This block joins a ball nut to a guide block and carries a pivot. Origin: middle of the guide block's top; x points away from the motor, z up.

- Guide block: M3 threads, 3 deep, at (±5, ±9.5); ground side at y 12.5.
- Nut: axis z 11, body 12 × 13.5, on a 6 mm screw that runs right through the block; flange 24 across, 16 over flats, seated at x -13 on the motor's side, with two M3 threads on a 9 radius. It must centre itself before tightening.
- Top, z 23.5: a cap with M3 screws at y ±10.5 and 3 mm dowels at (±10, 5). A 14 mm bearing stands in the middle; its turning parts reach 0.6 down within 7 across, and 1.5 within 5.
- Sensor arm: M3 screws at x -4.5 and 7.5, z 20, on the face y -15.
- Buffer: strikes the face x 13 beyond y 10.
- Loads: 270 N along x at z 33; 340 N at the buffer.
- 100 a year.

Three sets of screws cross inside a block of 26 × 30 mm, and that decides the layout. The guide screws come first: 5.8 mm wells run down to a 3.5 mm floor, so M3 × 6 screws enter the shallow threads by 2.5 mm. The nut's two long screws pass above those heads, from the front into the flange. The arm's threads start 8.5 mm deep, beyond the wells.

The nut's seat is 12.3 mm, which gives it 0.3 mm to centre itself. The nut's flange sits turned by 15°. A lip, 2 mm deep, bears on the guide block's ground side and squares the housing. A stepped recess in the top frees the bearing's turning parts.

It is milled from 6061-T6, with guide seat, lip and nut face in one clamping. The price of this packing is that the nut's and the arm's screws must come out before the guide's can.

The part in CadQuery (millimetres):

```python
"""Nut housing. z = 0 on the guide block."""

import math
import cadquery as cq

EDGE = 0.4  # chamfer on the edges of milled pieces
LEAD_IN = 0.3  # chamfer at the mouths of holes
PITCH = {1.6: 0.35, 2: 0.4, 2.5: 0.45, 3: 0.5, 4: 0.7, 5: 0.8}
CLEAR = {2: 2.4, 3: 3.4, 4: 4.5, 5: 5.5}
SINK = {3: (5.8, 3.5), 4: (8, 4.4), 5: (9.5, 5.4)}  # counterbores for ISO 4762 heads: diameter, depth
DOWEL_IN = 5
DOWEL_PRESS = 2.98
HEIGHT = 51
BASE_T = 10
REBATE = 1
FOOT_Z = BASE_T - REBATE
PLATE_H = HEIGHT - FOOT_Z
AXIS_Z = FOOT_Z + PLATE_H / 2
GUIDE_W = 25
GUIDE_H = 9
GUIDE_HOLES = [(x, y) for x in (-5, 5) for y in (-9.5, 9.5)]
SCREW_D = 6
NUT_D = 12
NUT_L = 17
NUT_FLANGE_T = 3.5
NUT_HOLE_R = 9
NUT_FLOAT = 0.3  # room in its seat, so that the nut centres itself on the screw before it is tightened
NUT_TURN = -15
NUT_HOLES = [(r * math.cos(math.radians(NUT_TURN)), r * math.sin(math.radians(NUT_TURN))) for r in (-NUT_HOLE_R, NUT_HOLE_R)]
CARRIAGE_L = 26
CARRIAGE_W = 30
CARRIAGE_Z = BASE_T + GUIDE_H
SEAM_Z = 42.5
HOUSING_H = SEAM_Z - CARRIAGE_Z
DATUM_LIP = 2  # bears on the guide block's ground far side, and so squares the housing to the rail
GUIDE_SCREW_GRIP, NUT_SCREW_SINK = 3.5, 4  # the guide screws' heads lie below the nut's screws
CAP_SCREW_Y = 10.5
CAP_DOWELS = [(-10, 5), (10, 5)]  # pass the thrust from the cap to the housing
PIVOT_RELIEFS = [(11, 0.8), (5.8, 2)]  # free the inner ring and the pin's tip: diameter, depth
ARM_Z = 33
ARM_HOLES = [(8.5, 6), (20.5, 6)]  # from the arm's lower left corner
ARM_SCREW_CLEAR, ARM_SCREW_TAP = 8.5, 14.5  # the thread begins beyond the guide screws' wells
UP = (0, 0, 1)
LEFT = (-1, 0, 0)
RIGHT = (1, 0, 0)
NEAR = (0, -1, 0)
SIDES = (-1, 1)


class Holes:
    """Like holes in one face. kind: drill, tap or ream."""

    def __init__(self, name, kind, d, depth, face, at, well=()):
        self.name = name
        self.kind = kind
        self.d = d
        self.depth = depth
        self.face = face
        self.at = at
        self.well = well  # diameter and depth of a flat-bottomed hole that goes before

    @property
    def pilot(self):
        """Diameter and depth of the drill that goes before a tap or reamer."""
        if self.kind == "tap":
            return self.d - PITCH[self.d], self.depth + 2 * PITCH[self.d]
        return round(self.d) - 0.2, self.depth + 0.6


NUT_HOUSING_HOLES = [  # 7W block pattern and 6 x 2 nut flange
    Holes("guide screws", "drill", CLEAR[3], HOUSING_H, UP, [(x, y, HOUSING_H) for x, y in GUIDE_HOLES],
          well=(SINK[3][0], HOUSING_H - GUIDE_SCREW_GRIP)),
    Holes("cap screws", "tap", 3, 6.5, UP, [(0, s * CAP_SCREW_Y, HOUSING_H) for s in SIDES]),
    Holes("cap dowels", "ream", DOWEL_PRESS, DOWEL_IN, UP, [(x, y, HOUSING_H) for x, y in CAP_DOWELS]),
    Holes("nut seat", "drill", SCREW_D + 1, CARRIAGE_L, LEFT, [(-CARRIAGE_L / 2, 0, AXIS_Z - CARRIAGE_Z)],
          well=(NUT_D + NUT_FLOAT, NUT_L - NUT_FLANGE_T + 0.5)),
    Holes("nut screws", "drill", CLEAR[3], CARRIAGE_L, RIGHT, [(CARRIAGE_L / 2, y, AXIS_Z - CARRIAGE_Z + z) for y, z in NUT_HOLES],
          well=(SINK[3][0] + NUT_FLOAT, NUT_SCREW_SINK)),
    Holes("side arm screws", "tap", 3, ARM_SCREW_TAP, NEAR, [(x - CARRIAGE_L / 2, -CARRIAGE_W / 2, ARM_Z + z - CARRIAGE_Z) for x, z in ARM_HOLES],
          well=(CLEAR[3], ARM_SCREW_CLEAR)),
]


def bar(length, width, height):
    """A milled block standing on z = 0, chamfered all round."""
    return (
        cq.Workplane("XY")
        .box(length, width, height, centered=(True, True, False))
        .edges("|Z").chamfer(EDGE)
        .faces("<Z or >Z").edges().chamfer(EDGE)
    )


def drill(part, table):
    """Cuts a table of holes into the part."""
    for holes in table:
        for point in holes.at:
            mouth = cq.Workplane(cq.Plane(origin=point, normal=holes.face))
            part = part.copyWorkplane(mouth).cskHole(holes.d, holes.d + 2 * LEAD_IN, 90, holes.depth)
            if holes.well:
                well_d, well_depth = holes.well
                part = part.copyWorkplane(mouth).cskHole(well_d, well_d + 2 * LEAD_IN, 90, well_depth)
            if holes.kind in ("tap", "ream"):
                part = part.copyWorkplane(mouth).hole(*holes.pilot)
    return part


housing = bar(CARRIAGE_L, CARRIAGE_W, DATUM_LIP + HOUSING_H).translate((0, 0, -DATUM_LIP))

# seat and datum shoulder for the 7W block
housing = housing.cut(
    cq.Workplane("XY")
    .box(CARRIAGE_L, CARRIAGE_W, DATUM_LIP, centered=(True, False, False))
    .translate((0, GUIDE_W / 2 - CARRIAGE_W, -DATUM_LIP))
)

for d, depth in PIVOT_RELIEFS:
    housing = housing.copyWorkplane(cq.Workplane("XY", origin=(0, 0, HOUSING_H))).hole(d, depth)

housing = drill(housing, NUT_HOUSING_HOLES)

result = housing
```
